Under each motor of a spraying drone hangs a cup that this part closes from below; it must also cool the speed controller, whose 54 x 48 mm base is bonded to its upper face. From the rotor's axis, the cup's rim is a circle of 87 mm with a 45 mm wide neck reaching 49 mm toward the arm, and it has M3 threads on a 77 mm circle at 45 degrees to the arm. On four of the six motors a spray nozzle's 42 mm flange and its flat gasket press against the underside, held by two M3 screws 16.5 mm either side of the axis along the arm; a knock there gives 4 N m. Downwash blows past. Water that enters the cup must run out. One design serves all 6,000 a year.

Heat has to pass from a flat base into moving air, so the cover is a heat sink: aluminium, with fins below. Die casting in A380 forms floor, fins and screw bosses in one shot at this volume.

The floor is 2 mm thick and flat on top for the controller. Under it, 24 radial fins stand 4 mm high and about 2 mm thick at the root, with 2 degrees of draft. A smooth outer rim as deep as the fins surrounds them.

In the middle a ring of 20 mm radius gives the nozzle's gasket a seat. Just inside it two bosses carry M3 threads through the full 6 mm height; they are there on every cover, so one casting serves all motors.

Four 3.5 mm weep holes, 37 mm out, open between the fins. They lie beyond the controller's base and inside the rim, which shelters them.

The model, in build123d:

```python
"""Pod cover. The speed controller's heat sink: its whole base is bonded on the flat top. Below, a smooth rim surrounds the fins and shelters four weep holes."""

import math
from build123d import *

PITCH = {3: 0.5, 4: 0.7, 5: 0.8, 6: 1.0}
CLEAR = {3: 3.4, 4: 4.5, 5: 5.5, 6: 6.6}
TUBE_D = 40
POD_D = 88
POD_BOTTOM = -17
POD_DRAFT = 1.5
POD_NECK = -49
SADDLE_WALL = 3
COVER_H = 6
COVER_T = 2
COVER_RIM = 2.6
COVER_CHAMFER = 1.2
COVER_PCD, COVER_BOSS, FINS, FIN_T, FIN_RING, WEEP_R, WEEP_D = 77, 6.4, 24, 1.6, 20, 37, 3.5
MOUNT_SCREW_X = 16.5
Z = Vector(0, 0, 1)
CUT = Mode.SUBTRACT


def polar(r, degrees):
    return r * math.cos(math.radians(degrees)), r * math.sin(math.radians(degrees))


def ring(r, count, first=0):
    return [polar(r, first + 360 * k / count) for k in range(count)]


def outline(points, corner=0, on=Plane.XY, inset=0):
    """A closed outline, with rounded corners, as a sketch on a plane."""
    with BuildSketch() as sketch:
        area = sum(a[0] * b[1] - a[1] * b[0] for a, b in zip(points, [*points[1:], points[0]]))
        Polygon(*(points if area > 0 else points[::-1]), align=None)
        if inset:
            offset(amount=-inset, kind=Kind.INTERSECTION)
        if corner:
            fillet(sketch.vertices(), corner)
    return on * sketch.sketch


def hole(at, way, d, depth, tap=False, sink=0):
    return {"at": Vector(at), "way": Vector(way), "d": d, "depth": depth, "tap": tap, "sink": sink}


def drill(holes):
    """Drilled holes. A tapped one is plain at its major diameter, with three pitches of pilot under it."""
    for h in holes:
        r, depth = h["d"] / 2, h["depth"]
        core, end = (r - PITCH[h["d"]] / 2, depth + 3 * PITCH[h["d"]]) if h["tap"] else (r, depth)
        mouth = [(h["sink"] / 2, 0), (r, h["sink"] / 2 - r)] if h["sink"] else [(r, 0)]
        pilot = [(core, depth), (core, end)] if h["tap"] else []
        plane = Plane(origin=h["at"], z_dir=h["way"])
        section = outline([(0, 0), *mouth, (r, depth), *pilot, (0, end + 0.6 * core)], on=Plane.XZ)
        revolve(plane.location * section, Axis(h["at"], h["way"]), mode=CUT)


COVER_SCREWS = ring(COVER_PCD / 2, 4, 45)
SADDLE_R = TUBE_D / 2 + SADDLE_WALL
COVER_Z = POD_BOTTOM - COVER_H


def pod_plan(z, inset):
    """The pod's round body with the neck toward the arm."""
    with BuildSketch() as s:
        Circle(POD_D / 2 - inset)
        with Locations((POD_NECK + inset, 0)):
            Rectangle(30, 2 * (SADDLE_R - inset), align=(Align.MIN, Align.CENTER))
        fillet(s.vertices(), 2)
    return Pos(0, 0, z) * s.sketch


def pod_lean(z):
    return abs(z) * math.tan(math.radians(POD_DRAFT))


MOUNT_SCREWS = [(-MOUNT_SCREW_X, 0), (MOUNT_SCREW_X, 0)]
COVER_HOLES = [
    *(hole((*at, COVER_Z), Z, CLEAR[3], COVER_H + 1) for at in COVER_SCREWS),
    *(hole((*at, COVER_Z), Z, 3, COVER_H + 1.5, tap=True) for at in MOUNT_SCREWS),
    *(hole((*at, POD_BOTTOM), -Z, WEEP_D, COVER_T + 1) for at in ring(WEEP_R, 4, 180 / FINS)),  # whichever way the cup tilts, one lies within 45 degrees of its low side; the small puddle left there spreads over the flat floor when the cup is level again, and what finds no hole has to dry
]
machined = True

low, root = pod_lean(POD_BOTTOM), POD_BOTTOM - COVER_T
with BuildSketch(Plane.XY.offset(root)) as bays:
    add(pod_plan(0, low + COVER_RIM))
    with PolarLocations(FIN_RING, FINS):
        Rectangle(POD_D, FIN_T + 0.4, align=(Align.MIN, Align.CENTER), mode=CUT)
    Circle(FIN_RING + FIN_T, mode=CUT)  # the nozzle gasket's seat
    Circle(FIN_RING - FIN_T)
    Rectangle(2 * FIN_RING, FIN_T + 0.4, mode=CUT)
    Rectangle(FIN_T + 0.4, 2 * FIN_RING, mode=CUT)
    with Locations(COVER_SCREWS + MOUNT_SCREWS):
        Circle(COVER_BOSS / 2 + 0.3, mode=CUT)
with BuildPart() as p:
    loft([pod_plan(COVER_Z, low + COVER_CHAMFER), pod_plan(COVER_Z + COVER_CHAMFER, low + 0.17), pod_plan(POD_BOTTOM, low)], ruled=True)
    extrude(bays.sketch, COVER_Z - root, taper=-2, mode=CUT)
    drill(COVER_HOLES * machined)

result = p.part
```
